On a welding carriage, the torch's hose hangs from a hook that the welder moves to suit each job. Design the arm between the carriage's upright post and that hook.

The datum is an M6 screw in the post. The arm is clamped there between an 18 mm spacer and a washer 17 mm across, and has to turn about the screw as well as slide. The post's handle stands out on the same side, 35.5 mm above the screw, with a grip 22 mm across. The hook must be adjustable from 25 to 130 mm away from the screw. It is held by an M6 screw through the arm, with a wire eye 16 mm across and a 32 mm knob on the front. The hose lies in the hook's curl, which reaches 50 mm from that screw and can be turned any way.

The hose pulls with 20 N in any direction, since the carriage also works on walls. Expect spatter and knocks. 300 a year.

Sliding and turning on one screw calls for a flat bar with a long slot. It is laser cut from 6 mm S355 and needs no bending; chrome plating keeps rust off.

The slot lets the screw's centre move 128 mm, so the hook stands anywhere from 18 to 146 mm away. The arm is 167 mm long and 22 mm wide, a little wider than the spacer. The slot is 8.5 mm wide, and the 17 mm washer bridges it with over 4 mm on each side.

The handle's grip limits the turn. Knob and grip need 16 + 11 = 27 mm between centres, and 35.5 × cos 40° = 27.2 mm, so the arm turns 40° up or down from level wherever the hook stands.

The worst pull is square to the flat with the arm fully out and the hook turned straight outward: 20 × (146 + 50) = 3,920 N mm. Beside the slot 13.5 mm of width remains, with a section modulus of 13.5 × 36 / 6 = 81 mm³, so the stress is 48 MPa. That leaves plenty for knocks.

The hook's hole is 6.6 mm, 11 mm from the end. Corners have a 6 mm radius, so the hose does not catch.

The part in CadQuery (millimetres):

```python
"""Hose arm."""

import cadquery as cq

METRIC = {2.5: (0.45, 2.9, 4.5, 2), 3: (0.5, 3.4, 5.5, 2.5), 4: (0.7, 4.5, 7, 3), 5: (0.8, 5.5, 8.5, 4), 6: (1, 6.6, 10, 5), 8: (1.25, 9, 13, 6), 10: (1.5, 11, 16, 8)}
hose_left = -46
hose_hook = 110
hose_w = 22
hose_t = 6

hose_right = hose_hook + hose_w / 2
ends = (hose_left + 10, hose_hook - 18)

arm = (
    cq.Workplane("XY")
    .moveTo((hose_left + hose_right) / 2, 0)
    .rect(hose_right - hose_left, hose_w)
    .extrude(hose_t)
    .edges("|Z")
    .fillet(6)
)

slot = (
    cq.Workplane("XY")
    .moveTo(sum(ends) / 2, 0)
    .slot2D(ends[1] - ends[0] + 8.5, 8.5)
    .extrude(hose_t)
)
hook_hole = cq.Workplane("XY").moveTo(hose_hook, 0).circle(METRIC[6][1] / 2).extrude(hose_t)

result = arm.cut(slot).cut(hook_hole)
```
